The back of each finger's inner segment needs a skin over its metal frame and wires. It carries no load beyond knocks.

Measure from the knuckle axis: z along the finger, y toward the pads. The middle joint's axis is at z = 40.5. Shoulder screws hold the cover at both axes, from both sides. Their shoulders are 4 mm across and 2.2 mm long, standing on frame faces 7 mm from the middle at the knuckle and 5.8 mm at the middle joint.

Inside, the frame's back is at y = −6.2 near the knuckle, and a wire tube reaches the same depth at z = 27. A rubber pad begins at y = 3.

Behind the knuckle stands a gearbox 12.4 mm wide that reaches z = 7 with the finger straight. At the middle joint the fingertip's lugs, 8.1 mm wide, swing through the back. The next finger's screw heads leave 11 mm either side of the middle. 4,000 a year, visible.

4,000 visible skins a year pay for a mould, so this is PC-ABS, painted, with a 1.2 mm wall. It is a half shell that ends at y = 3 against the pad. The mould opens front to back with 1.5° of draft, and a slide on each side forms the screw holes.

Outside it is 18.2 mm wide at the knuckle and 15.8 mm at the middle joint. That puts its faces 0.1 mm or more under the screw heads, so the screws hold it without squeezing it.

The knuckle holes are 4.1 mm round. Those at the middle joint are 4.6 mm long, along the finger, to take the moulding's scatter over 40.5 mm.

An arch 13.4 mm wide, up to z = 11.2, clears the gearbox. A window 9.4 mm wide, from z = 33.8, lets the fingertip's lugs swing. What remains at each end is a pair of cheeks round the screws.

CAD program (CadQuery, mm):

```python
"""Finger cover."""

import math
import cadquery as cq

INNER_LENGTH = 40.5
FRAME_FRONT = 3
COVER_WALL = 1.2
COVER_HOLE_D = 4.1
DRAFT = 1.5
COVER_ROWS = [(z, -w, w, back, 7, 3.8) for z, w, back in [(-5, 9.1, -10.7), (3, 9.1, -10.7), (9, 8.8, -10.5), (15, 7.3, -9.2), (22, 6.7, -7.8), (30, 7, -7.5), (38, 7.9, -7.5), (46, 7.9, -7.5)]]
COVER_END, CHEEK_R, ARCH, WINDOW = -4, 4.3, (6.7, 11.2, 5.5), (4.7, 33.8, 4.2)  # openings: half width, z, corner


def belt(plane, wheels):
    """The outline of a belt laid anticlockwise round wheels (u, v, r); r = 0 is a corner, and a negative r bends it inward."""
    spans = []
    for (u0, v0, r0), (u1, v1, r1) in zip(wheels, wheels[1:] + wheels[:1]):
        out = math.atan2(v1 - v0, u1 - u0) - math.acos((r0 - r1) / math.hypot(u1 - u0, v1 - v0))
        spans.append([(u + r * math.cos(out), v + r * math.sin(out)) for u, v, r in ((u0, v0, r0), (u1, v1, r1))])
    outline = cq.Workplane(plane).moveTo(*spans[0][0])
    for (_, b), (c, _) in zip(spans, spans[1:] + spans[:1]):
        outline = outline.lineTo(*b)
        if math.dist(b, c) > 1e-6:
            outline = outline.tangentArcPoint(c, relative=False)
    return outline.close()


def opening(half, z, r, end):
    """A drafted cutter through the back, from two round corners at z to an open end."""
    bend = z - math.copysign(r, z - end)
    return (
        cq.Workplane("ZX", origin=(0, -12, 0))
        .moveTo(end, -half)
        .lineTo(bend, -half)
        .tangentArcPoint((z, r - half), relative=False)
        .lineTo(z, half - r)
        .tangentArcPoint((bend, half), relative=False)
        .lineTo(end, half)
        .close()
        .extrude(17, taper=0.7)
    )


def arch(z, x0, x1, y, n, parting, count):
    """Half a section, from the parting over its crown at y; n = 2 is an ellipse and 6 nearly square."""
    half, high = (x1 - x0) / 2, y - parting
    lean = math.tan(math.radians(DRAFT)) * abs(high)
    fine = []
    for k in range(401):
        cos, rise = math.cos(k * math.pi / 400), math.sin(k * math.pi / 400) ** (2 / n) * (k < 400)
        fine.append(cq.Vector(x0 + half + (half - lean * rise) * math.copysign(abs(cos) ** (2 / n), cos), parting + high * rise, z))
    run = [0]
    for a, b in zip(fine, fine[1:]):
        run.append(run[-1] + (b - a).Length)
    points = [fine[0]]
    for k in range(1, count):
        s = run[-1] * k / count
        i = sum(r <= s for r in run) - 1
        points.append(fine[i] + (fine[i + 1] - fine[i]) * ((s - run[i]) / (run[i + 1] - run[i])))
    points.append(fine[-1])
    ways = [cq.Vector(-lean, way * high, 0).normalized() * (run[-1] / count) for way in (1, -1)]
    return cq.Edge.makeSpline(points, tangents=ways, parameters=list(range(count + 1)), scale=False)


def even(rows, count):
    """Rows at even steps, on curves that pass through the given ones and never overshoot them."""
    steps = [math.hypot(b[0] - a[0], max(abs(v - u) for u, v in zip(a[1:5], b[1:5]))) for a, b in zip(rows, rows[1:])]
    rates = [[(v - u) / h for u, v in zip(a, b)] for a, b, h in zip(rows, rows[1:], steps)]
    slopes = [rates[0], *([2 * p * q / (p + q) if p * q > 0 else 0 for p, q in zip(a, b)] for a, b in zip(rates, rates[1:])), rates[-1]]
    out = []
    for i in range(count):
        s, k = i * sum(steps) / (count - 1), 0
        while k < len(steps) - 1 and s > steps[k]:
            s, k = s - steps[k], k + 1
        t, h = s / steps[k], steps[k]
        out.append([(1 + 2 * t) * (1 - t) ** 2 * a + t * (1 - t) ** 2 * h * p + t * t * (3 - 2 * t) * b + t * t * (t - 1) * h * q for a, b, p, q in zip(rows[k], rows[k + 1], slopes[k], slopes[k + 1])])
    return out


def skin(rows, parting, wall=0, points=16, sections=20):
    """The back half of a smooth solid along Z. With a wall it is the room inside, which runs past open ends and the parting."""
    level = parting
    if wall:
        near = [(rows[max(k - 1, 0)], rows[min(k + 1, len(rows) - 1)]) for k in range(len(rows))]
        rows = [[r[0], *(r[i] + wall * math.hypot(1, (b[i] - a[i]) / (b[0] - a[0])) * (1 if i % 2 else -1) for i in range(1, 5)), r[5]] for r, (a, b) in zip(rows, near)]
        rows[0][0] -= 0.5
        rows[-1][0] += 0.5
        level += 0.3
    wires = []
    for z, x0, x1, back, _, n in even(rows, sections):
        base = cq.Edge.makeLine(cq.Vector(x0, level, z), cq.Vector(x1, level, z))
        wires.append(cq.Wire.assembleEdges([arch(z, x0, x1, back, n, level, points), base]))
    return cq.Workplane(obj=cq.Solid.makeLoft(wires))


def cover_trim():
    """What is kept of a finger cover: square at the knuckle, round cheeks at the middle joint, an arch and a window between the cheeks."""
    side = [(-12, COVER_END + 0.3, 0), (4, COVER_END, 0), (4, INNER_LENGTH + CHEEK_R + 0.1, 0), (0, INNER_LENGTH, CHEEK_R), (-12, WINDOW[1] - 6, 0)]
    return (
        belt("YZ", side)
        .extrude(12, both=True)
        .cut(opening(*ARCH, -9))
        .cut(opening(*WINDOW, INNER_LENGTH + 9))
    )


def cover_holes():
    """The hole at the middle joint is long, to take the moulding's scatter."""
    return (
        cq.Workplane("YZ")
        .circle(COVER_HOLE_D / 2)
        .moveTo(0, INNER_LENGTH)
        .slot2D(COVER_HOLE_D + 0.5, COVER_HOLE_D, 90)
        .extrude(12, both=True)
    )


result = (
    skin(COVER_ROWS, FRAME_FRONT)
    .cut(skin(COVER_ROWS, FRAME_FRONT, COVER_WALL))
    .intersect(cover_trim())
    .cut(cover_holes())
)
```
